When a delivery robot bumps into something, its sliding bumper presses on two springs and two rubber buffers, and this part takes their force, up to 890 N rearward, into the chassis. Measured from the midpoint between two M6 threads at x ±45 mm in the chassis plate's underside, the bumper's pads are 55 mm ahead; the springs (x ±41, 38 mm long as fitted) and buffers (x ±54, 36 mm long, 2 mm free) lie 30 mm below the plate on M4 studs. It also carries two switches at x ±24, 56 mm ahead, and a sensor that looks down at x 0, 54 mm ahead, all standing 42 mm below the plate, each held by two M2 screws side by side, 9.5 mm apart in a switch and 15 mm apart in the sensor; the switches must be set to the bumper on assembly, nothing may hang lower than 46 mm, and the yearly need is 2,000.

Three flats are needed: a foot on the chassis, an upright wall behind the springs and a shelf for the switches. One Z-shaped sheet gives all three with two bends. I use 3 mm S235, laser-cut, bent and zinc-plated.

The buffers push 28.5 mm below the foot's mid-plane, so the bending moment is 890 × 28.5 = 25,400 Nmm. The wall is 126 mm wide and sees 134 MPa. At the screws the slots leave 113 mm, which gives 150 MPa, still below the 235 MPa yield.

The foot's holes are slots, 1.5 mm longer than wide. The whole bracket slides fore and aft, so both switches are set at once.

Four 4 mm holes in the wall take clinched studs, which leave no loose nuts behind it. The shelf has M2 threads for switches and sensor, and an 8 mm hole for the sensor's view. Its underside is 45 mm below the plate.

The part in build123d (millimetres):

```python
"""Bumper bracket, where it stands in the robot: -Y is ahead, Z counts up from the floor, and the midpoint between the M6 threads is at (0, -207, 78)."""

import math
from build123d import *

CHASSIS_Z = 78
FEELER_W, FEELER_T, FEELER_Y, FEELER_Z, FEELER_ENDS = 126, 3, -224, 33, (-187, -268)  # the bracket behind the bumper
FEELER_SCREWS = [(-45, -207), (45, -207)]
BUMPER_SPRING_X = 41
BUMPER_SPRING_Z = 48
BUMPER_BUFFER_X = 54
SWITCH_X, SWITCH_Y, SWITCH_HOLES = 24, -263, 9.5  # ahead of the bumper's rib, which holds them pressed: a bump, a lost bumper or a broken lead opens them
CLIFF_Y = -261
CLIFF_HOLES = 15
CLIFF_EYE = 8
CLEAR = {2: 2.4, 3: 3.4, 4: 4.5, 6: 6.6, 8: 9, 10: 11}
SETTING = 1.5  # what a slot is longer than its hole
CUT = Mode.SUBTRACT


def both_sides(places, way=1):
    return [(side * x, way * y) for x, y in places for side in (-1, 1)]


def level(z):
    return Plane.XY.offset(z)


def ahead(y, z=0, x=0):
    """An upright plane that faces forward."""
    return Plane((x, y, z), (1, 0, 0), (0, -1, 0))


def contour(corners, closed=True):
    """Lines through corners (u, v); a corner (u, v, r) is rounded."""
    points, runs = [Vector(c[:2]) for c in corners], []
    for k, (corner, p) in enumerate(zip(corners, points)):
        if len(corner) < 3:
            runs.append([p])
            continue
        a, b = (points[k - 1] - p).normalized(), (points[(k + 1) % len(points)] - p).normalized()
        half = math.acos(a.dot(b)) / 2
        reach, rise = corner[2] / math.tan(half), corner[2] / math.sin(half) - corner[2]
        runs.append([p + a * reach, p + (a + b).normalized() * rise, p + b * reach])
    found = []
    for k, run in enumerate(runs):
        if len(run) == 3:
            found.append(Edge.make_three_point_arc(*run))
        if (closed or k + 1 < len(runs)) and (run[-1] - runs[(k + 1) % len(runs)][0]).length > 1e-6:
            found.append(Edge.make_line(run[-1], runs[(k + 1) % len(runs)][0]))
    return found


def outline(corners):
    face = Face(Wire(contour(corners)))
    return face if face.normal_at().Z > 0 else -face


def inset(profile, wall):
    """The profile a wall further in."""
    points = [Vector(c[:2]) for c in profile]
    inward = [Vector(0, 0, 1).cross(b - a).normalized() for a, b in zip(points, points[1:])]
    moved = []
    for corner, p, m, n in zip(profile, points, inward[:1] + inward, inward + inward[-1:]):
        q = p + (m + n) * (wall / (1 + m.dot(n)))
        moved.append((q.X, q.Y, *[r - math.copysign(1, m.cross(n).Z) * wall for r in corner[2:]]))
    return moved


def folded(corners, thickness):
    """The section (y, z) of bent sheet that lies left of the line; each inside radius is one thickness."""
    points = [Vector(c) for c in corners]
    radii = [thickness * (2 if (b - a).cross(c - b).Z > 0 else 1) for a, b, c in zip(points, points[1:], points[2:])]
    line = [corners[0], *((*c, r) for c, r in zip(corners[1:], radii)), corners[-1]]
    return outline(line + inset(line, thickness)[::-1])


FEELER_LINE = [(FEELER_ENDS[1], FEELER_Z), (FEELER_Y + FEELER_T, FEELER_Z), (FEELER_Y + FEELER_T, CHASSIS_Z - FEELER_T), (FEELER_ENDS[0], CHASSIS_Z - FEELER_T)]
SWITCH_SCREWS = both_sides([(SWITCH_X - SWITCH_HOLES / 2, SWITCH_Y), (SWITCH_X + SWITCH_HOLES / 2, SWITCH_Y), (CLIFF_HOLES / 2, CLIFF_Y)])
BUMPER_SEATS = [Location(ahead(FEELER_Y, BUMPER_SPRING_Z, side * x)) for x in (BUMPER_SPRING_X, BUMPER_BUFFER_X) for side in (-1, 1)]

with BuildPart() as bracket:
    with BuildSketch(Plane.YZ):
        add(folded(FEELER_LINE, FEELER_T))
    extrude(amount=FEELER_W / 2, both=True)
    with BuildSketch(level(CHASSIS_Z)):  # slots, by which the switches are set to the bumper
        with Locations(FEELER_SCREWS):
            SlotCenterToCenter(SETTING, CLEAR[6], rotation=90)
    extrude(amount=-FEELER_T, mode=CUT)
    with Locations(BUMPER_SEATS):
        Hole(4 / 2)  # for M4 self-clinching studs
    with Locations([(x, y, FEELER_Z) for x, y in SWITCH_SCREWS]):
        Hole(2 / 2)
    with Locations((0, CLIFF_Y, FEELER_Z)):  # the cliff sensor looks down through this
        Hole(CLIFF_EYE / 2)

result = bracket.part
```
